A steering lever moves a 3 mm tie rod, threaded M3, that links the two rudders of a small boat, and this part on the rod takes the lever's push. From the rod's axis, the lever's upright 3 mm steel pin travels between 10.0 and 14.9 mm ahead as the rudders swing, and must be free to do so; its tip is 1.3 mm above the axis and the lever's top 4.7 mm below it, and the lever ends 3.5 mm behind the pin. The push acts along the rod, up to 36 N either way, and any slack shows at the rudders; a nut and a second fitting lock the part on the rod's thread from one side, splashes reach it, and 5 are made a year.

The pin must drive sideways and slide fore and aft, which asks for a slot at right angles to the rod. It is milled to 3.05 mm after printing, as a printed slot would be too rough to keep the slack at 0.05 mm. Its end centres lie 9.8 and 15.1 mm from the axis, 0.2 mm beyond the pin's travel. It opens downward and is 5.3 mm deep, so the part drops over the pin and clears its tip by 0.5 mm.

The block round the slot is 9 mm thick along the rod, which leaves 3 mm of wall on each loaded side. The eye is 14 mm across and 5 mm thick, the length of its M3 insert. At the neck, 36 N x 8.8 mm / 29 mm³ give 11 MPa.

It is PLA, printed lying on its flat face, so the layers run along the neck and carry that bending.

The model, in build123d:

```python
"""Link eye. The rod's axis is z; x points ahead and y up."""

from build123d import *

M3_INSERT = (4, 5)
EYE_D = 14
END_W = 7
END_H = 9
LINK_T = 5
LINK_FROM = 7.5
LINK_TO = 18
SLOT_W, SLOT_ENDS, SLOT_DEPTH = 3.05, (9.8, 15.1), 5.3


def across(y):
    """The cross section at y: sketch x is x, sketch y is z, and it is extruded toward -y."""
    return Plane.XZ.offset(-y)


def block(x0, x1, y0, y1, z0, z1):
    """A box between its six faces."""
    return Solid.make_box(abs(x1 - x0), abs(y1 - y0), abs(z1 - z0), Plane((min(x0, x1), min(y0, y1), min(z0, z1))))


def eye_blank(thick, start, reach):
    """An eye, bored for an insert, with a block on a neck along x; its flat face lies at z = 0."""
    with BuildPart() as blank:
        with BuildSketch():
            Circle(EYE_D / 2)
            Rectangle(reach, END_W, align=(Align.MIN, Align.CENTER))
            Circle(M3_INSERT[0] / 2, mode=Mode.SUBTRACT)
        extrude(amount=-thick)
        add(block(start, reach, -END_W / 2, END_W / 2, -END_H, 0))
    return blank.part


with BuildPart() as eye:
    add(eye_blank(LINK_T, LINK_FROM, LINK_TO))
    with BuildSketch(across(-END_W / 2)):  # slot in its underside
        with Locations((sum(SLOT_ENDS) / 2, -END_H / 2)):
            SlotCenterToCenter(SLOT_ENDS[1] - SLOT_ENDS[0], SLOT_W)
    extrude(amount=-SLOT_DEPTH, mode=Mode.SUBTRACT)

result = eye.part
```
